- In a hand pump that stands on a reagent bottle, this part carries the priming liquid back into the bottle.
- Datum: bottle axis and rim. It starts in a straight hole, 3.8 mm wide and 8 mm deep, in a PTFE block. The hole opens downward, 4 mm below the rim and 10.5 mm off the axis. The passage above it is 2.5 mm wide.
- The air vent opens in the same face. Liquid should leave well below it.
- On the axis stand a valve body with a hexagon of 11 mm across flats, down to 11.5 mm below the rim, and under it a 7 mm tube.
- The neck's bore is 30 mm. The pump is lowered in by hand, so the foot should enter easily.
- Pressure: 2 bar at worst.
- Water, ethanol, bleach solution and dilute acids, at 10 to 30 °C.
- 8,000 a year.

The liquid has to leave well below the vent, and the foot has to find the neck. I use extruded FEP tube, which stands all these liquids and takes a set when bent warm.

The outside is 4 mm, 0.2 mm over the hole, so the tube holds by its own squeeze. At worst 2 bar on 12.6 mm² pushes it with 2.5 N. The 2.6 mm bore is about as wide as the passage above.

The first 18 mm are straight: 8 mm fill the hole and 10 mm pass the valve body. Then the tube bends 9° toward the axis, at 30 mm radius, and runs on for 27 mm. Its foot lies 45 mm below the rim and 41 mm below the vent.

The lean widens the gap between foot and neck wall from 2.5 to about 7 mm. It can't lean much further, as only 0.4 mm is left to the central tube.

CAD program (FreeCAD, mm):

```python
"""Return tube.

Origin at the centre of its upper end, 4 mm above the bottle's rim and 10.5 mm off the bottle axis; Z points up, +X toward that axis.
"""

import math

import FreeCAD as App
import Part
from FreeCAD import Vector

RETURN_TUBE = (4, 0.7)
RETURN_DROP, RETURN_RADIUS, RETURN_ANGLE, RETURN_TAIL = 18, 30, 9, 27  # it leans in beside the filling tube, to enter narrow necks


def disc(r, z):
    return Part.Face(Part.Wire(Part.makeCircle(r, Vector(0, 0, z))))


def bent_tube(d, wall, feed, radius, angle, tail):
    """Runs down Z, then bends toward +X."""
    ring = disc(d / 2, -feed).cut(disc(d / 2 - wall, -feed)).Faces[0]
    centre, axis = Vector(radius, 0, -feed), Vector(0, -1, 0)
    a = math.radians(angle)

    straight = ring.extrude(Vector(0, 0, feed))
    bend = ring.revolve(centre, axis, angle)
    end = ring.rotated(centre, axis, angle)
    leaning = end.extrude(Vector(math.sin(a), 0, -math.cos(a)) * tail)
    return straight.multiFuse([bend, leaning]).removeSplitter()


RETURN_PATH = (RETURN_DROP, RETURN_RADIUS, RETURN_ANGLE, RETURN_TAIL)

result = bent_tube(*RETURN_TUBE, *RETURN_PATH)
Part.show(result)
```
